This part joins four linear bearing blocks, a feed nut and the post of a dough board in a noodle-cutting robot; 300 are needed a year. The datum is the middle of the blocks' top faces, x along the travel. The blocks sit at x ±25 and y ±55 mm, each with M5 threads on 34 x 36 mm. The post, a stainless tube of 38 x 25 mm, is welded on at x 26. The nut's axis lies 32.3 mm below the datum, its flange face at x 58; its body is 22 mm and it has four M4 screws on a 32 mm circle. Two switch rollers, 63 mm down with their tips at y 73.9, must be pushed 1.6 to 2.4 mm toward the screw just before each end of travel, where each stands 3 mm beyond the datum. A coupling's set screw lies below x -38 when the part stands 25 mm from the -x end of its travel. The post brings in 250 N, 221 mm to one side in y, and the nut pushes with 200 N. Flour and water drip in.

One folded sheet can reach all these neighbours, so cam, nut and post can't shift against each other. I take 3.04 mm 304, which welds to the stainless post and stands the wet. It is laser-cut, folded and tapped, gets a second plate welded on top, and is passivated.

The plate is 100 x 166 mm, with sixteen 5.5 mm holes for the block screws. A tab 64 mm wide folds down at x 58 with a 22.3 mm hole and four M4 threads for the nut. A second tab, 24 mm wide, folds down at y 91 and turns in again; its edge at y 72 is the cam. It presses the rollers 1.9 mm, with a 14 mm flat and 5 mm ramps, so each switch has tripped 4 mm before the end. An 8 mm hole at x -38 passes a key to the coupling.

The lean decides the thickness. The loaded rod pushes up with 250 x (221 + 55)/110 = 628 N, 42 mm from the post's wall. If all 100 mm of plate shared it, that would be about 170 MPa. But the post is only 38 mm wide and stands between the two blocks at x 25, so mostly the half from x 0 to 50 bears it: 628 x 42/(50 x 3.04²/6) = 340 MPa, where 304 yields at about 205. The sheet alone would be too weak under the post, with a stress two thirds over the yield point. So I weld a second plate of 5 mm 304, 50 x 160 mm, on top from x 0 to 50, and the post stands on it. I ask the post's designer to cut the post 5 mm shorter, so that the board keeps its height. The eight block screws that go through both plates are M5 x 16 and reach 8 mm into the blocks; M5 x 12 do for the other eight. The two plates together bear 628 x 42 x 2.5/(50 x (5³ + 3.04³)/12), about 100 MPa. It still needs a load test.

The part in CadQuery (millimetres):

```python
"""Carriage."""

import cadquery as cq

SHEET_T = 2.66
TRAY_T = 3.04
CLEAR = {3: 3.4, 4: 4.5, 5: 5.5, 6: 6.6, 8: 9}  # clearance holes for metric screws
ANGLE_T = 3
TOP_Z = 645
CHASSIS_Z = TOP_Z + ANGLE_T
FLOOR_Z = CHASSIS_Z + SHEET_T
ROD_PITCH = 110
ROD_Z = 700
BLOCK_H = 38
BLOCK_HOLES = (34, 36)
BLOCK_PITCH = 50
CARRIAGE_X, CARRIAGE_L, CARRIAGE_W, CARRIAGE_T = -8, 100, 166, TRAY_T
CARRIAGE_Z = ROD_Z + BLOCK_H / 2
PAD_L, PAD_W, PAD_T = 50, 160, 5  # the second plate, under the post
NUT_TAB_X, NUT_TAB_W, CAM_TAB_Y, CAM_Y = 58, 64, 91, 72  # from the carriage's middle
CAM_FLAT = 14
CAM_RAMP = 5
CAM_RISE = 3
INDEX_SUPPORT_X = -13  # where the feed screw's fixed bearing is mounted, along the machine
FEED_AXIS = 36
COUPLING_L = 30
COUPLING_Z = -57
COUPLING_SCREW_ZS = (6, COUPLING_L - 6)
FEED_NUT = (16, 22, 42, 6, 30, 32)  # thread, body, flange, flange thickness, length, bolt circle; ISO 2904 Tr16 of pitch 4
SWITCH_T = 10.3


def grid(across, along):
    """The four corners of a centred hole pattern."""
    return [(i * across / 2, j * along / 2) for i in (-1, 1) for j in (-1, 1)]


def shifted(points, by):
    return [(x + by[0], y + by[1]) for x, y in points]


BLOCKS = grid(BLOCK_PITCH, ROD_PITCH)
BLOCK_SCREWS = [hole for block in BLOCKS for hole in shifted(grid(*BLOCK_HOLES), block)]

axis, t, cam_z = FLOOR_Z + FEED_AXIS - CARRIAGE_Z, CARRIAGE_T, FLOOR_Z + (SWITCH_T - CARRIAGE_T) / 2 - CARRIAGE_Z
half = CAM_FLAT / 2 + CAM_RAMP

plate = (
    cq.Workplane("XY")
    .box(CARRIAGE_L, CARRIAGE_W, t, centered=(True, True, False))
    .edges("|Z")
    .fillet(5)
)

# for the nut
nut_tab_end = axis - FEED_NUT[2] / 2
nut_tab = (
    cq.Workplane("XZ", origin=(0, NUT_TAB_W / 2, 0))
    .polyline([
        (NUT_TAB_X, nut_tab_end),
        (NUT_TAB_X, t),
        (0, t),
        (0, 0),
        (NUT_TAB_X - t, 0),
        (NUT_TAB_X - t, nut_tab_end),
    ])
    .close()
    .extrude(NUT_TAB_W)
)
# each bend has an inside radius of t
nut_tab = nut_tab.edges(cq.selectors.NearestToPointSelector((NUT_TAB_X - t, 0, 0))).fillet(t)
nut_tab = nut_tab.edges(cq.selectors.NearestToPointSelector((NUT_TAB_X, 0, t))).fillet(2 * t)

# its foot is the cam
cam_tab = (
    cq.Workplane("YZ", origin=(-half, 0, 0))
    .polyline([
        (CAM_Y, cam_z),
        (CAM_TAB_Y, cam_z),
        (CAM_TAB_Y, t),
        (0, t),
        (0, 0),
        (CAM_TAB_Y - t, 0),
        (CAM_TAB_Y - t, cam_z + t),
        (CAM_Y, cam_z + t),
    ])
    .close()
    .extrude(2 * half)
)
cam_tab = cam_tab.edges("|X and >>Y[-2]").fillet(t)
cam_tab = cam_tab.edges("|X and >Y").fillet(2 * t)
for side in (-1, 1):
    ramp = (
        cq.Workplane("XY", origin=(0, 0, cam_z))
        .polyline([(side * CAM_FLAT / 2, CAM_Y), (side * half, CAM_Y), (side * half, CAM_Y + CAM_RISE)])
        .close()
        .extrude(t)
    )
    cam_tab = cam_tab.cut(ramp)

# the second plate, over the two blocks that bear the post
pad = (
    cq.Workplane("XY", origin=(BLOCK_PITCH / 2, 0, t))
    .box(PAD_L, PAD_W, PAD_T, centered=(True, True, False))
    .edges("|Z")
    .fillet(5)
)

carriage = plate.union(nut_tab).union(cam_tab).union(pad)

carriage = carriage.cut(
    cq.Workplane("XY").pushPoints(BLOCK_SCREWS).circle(CLEAR[5] / 2).extrude(t + PAD_T)
)
# passes a key to the coupling
carriage = carriage.cut(
    cq.Workplane("XY")
    .center(INDEX_SUPPORT_X + COUPLING_Z + COUPLING_SCREW_ZS[1] - CARRIAGE_X, 0)
    .circle(8 / 2)
    .extrude(t)
)

carriage = carriage.cut(
    cq.Workplane("YZ", origin=(NUT_TAB_X, 0, axis))
    .circle((FEED_NUT[1] + 0.3) / 2)
    .extrude(-t)
)
carriage = carriage.cut(
    cq.Workplane("YZ", origin=(NUT_TAB_X, 0, axis))
    .polarArray(FEED_NUT[5] / 2, 45, 360, 4)
    .circle(4 / 2)
    .extrude(-t)
)

result = carriage
```
